At the front of a servo motor a ring must hold the main bearing in place and carry the shaft's seal. From the flange face, rearward positive, the bearing's 90 mm outer ring begins at 10 mm, inside a steel sleeve of 90 mm bore whose front face is at 4.5 mm. The bracket's recess round it is 109 mm wide and opens at −4 mm, where the machine's face may lie. Four M4 threads on a 101 mm circle start at 6.5 mm, behind clearance holes in the sleeve. The shaft is 38 mm across and takes a 38 × 55 × 7 mm lip seal; a snap ring sweeping 50 mm turns at 8.2 to 10 mm. The shaft may pull outward with 590 N, and coolant must not pass. The maker needs 30,000 a year.

The ring has to press on the bearing and on nothing else. Its 89.97 mm spigot reaches the outer ring at 10 mm, while its rim stops at 4 mm, 0.5 mm short of the sleeve. The screws therefore clamp the bearing fully. An outward pull adds only 590 / 4 = 148 N to each.

C45 is forged to a blank and turned all over, which wastes less steel than boring such a wide ring from bar.

The 55 mm seal seat opens to the front, so the seal can be renewed without loosening the bearing. A 48 mm lip backs the seal. Behind it the bore widens to 78 mm, which clears the turning snap ring.

An O-ring groove in the spigot closes the way round the outside. Four notches, 8 mm wide, sink the screw heads to −3.7 mm, and the face lies at −3.5 mm. Neither touches a machine face at −4 mm. Black oxide protects the steel only while it holds oil, so the ring is oiled after blackening. Where coolant washes the oil off, the front face can still rust.

The part in CadQuery (millimetres):

```python
"""Bearing keeper."""

import cadquery as cq

EDGE = 0.5  # lead-in chamfers
FRONT_BEARING = (40, 90, 23)  # 6308
FRONT_BEARING_Z = 10
KEEPER_D, KEEPER_FACE, KEEPER_SEAT, KEEPER_BORE, KEEPER_LIP = 109, -3.5, 4, 78, 48
KEEPER_PCD = 101
KEEPER_NOTCH = 8
KEEPER_SCREW_Z = 0.3
KEEPER_RING_Z = 7.2
SEAL = (38, 55, 7)
SEAL_BACK = KEEPER_FACE + SEAL[2]  # its open side faces the machine
GROOVE_W = 2.7
GROOVE_DEPTH = 1.5
PILOT_PLAY = 0.03
CLEARANCE = {2: 2.4, 2.5: 2.9, 3: 3.4, 4: 4.5, 5: 5.5}  # ISO 273, medium


KEEPER_GROOVE = (FRONT_BEARING[1] - 2 * GROOVE_DEPTH, KEEPER_RING_Z - GROOVE_W / 2, KEEPER_RING_Z + GROOVE_W / 2)
KEEPER_RIM = [(KEEPER_D / 2 - 0.2 - EDGE, KEEPER_FACE), (KEEPER_D / 2 - 0.2, KEEPER_FACE + EDGE), (KEEPER_D / 2 - 0.2, KEEPER_SEAT)]
KEEPER_SPIGOT = [((FRONT_BEARING[1] - PILOT_PLAY) / 2 - EDGE, FRONT_BEARING_Z), ((FRONT_BEARING[1] - PILOT_PLAY) / 2, FRONT_BEARING_Z - EDGE),
                 ((FRONT_BEARING[1] - PILOT_PLAY) / 2, KEEPER_SEAT)]
KEEPER_INSIDE = [(KEEPER_BORE / 2, FRONT_BEARING_Z), (KEEPER_BORE / 2, SEAL_BACK + 2.5), (KEEPER_LIP / 2, SEAL_BACK + 2.5), (KEEPER_LIP / 2, SEAL_BACK)]
SEAL_SEAT = [(SEAL[1] / 2 + EDGE, KEEPER_FACE), (SEAL[1] / 2, KEEPER_FACE + 2 * EDGE), (SEAL[1] / 2, SEAL_BACK)]  # open to the front, where the seal is renewed

groove = (
    cq.Workplane("XY", origin=(0, 0, KEEPER_GROOVE[1]))
    .circle(KEEPER_D / 2)
    .circle(KEEPER_GROOVE[0] / 2)
    .extrude(KEEPER_GROOVE[2] - KEEPER_GROOVE[1])
)
notches = (
    cq.Workplane("XY", origin=(0, 0, KEEPER_SCREW_Z))
    .polarArray(KEEPER_PCD / 2 + KEEPER_NOTCH / 2, 45, 360, 4)
    .slot2D(2 * KEEPER_NOTCH, KEEPER_NOTCH)
    .extrude(-KEEPER_NOTCH)
)
screw_holes = (
    cq.Workplane("XY", origin=(0, 0, KEEPER_SCREW_Z - 1))
    .polarArray(KEEPER_PCD / 2, 45, 360, 4)
    .circle(CLEARANCE[4] / 2)
    .extrude(KEEPER_SEAT + 2 - KEEPER_SCREW_Z)
)

keeper = (
    cq.Workplane("XZ")
    .polyline([*KEEPER_RIM, *KEEPER_SPIGOT[::-1], *KEEPER_INSIDE, *SEAL_SEAT[::-1]])
    .close()
    .revolve(360, (0, 0, 0), (0, 1, 0))
    .cut(groove)
    .cut(notches)
    .cut(screw_holes)
)

result = keeper
```
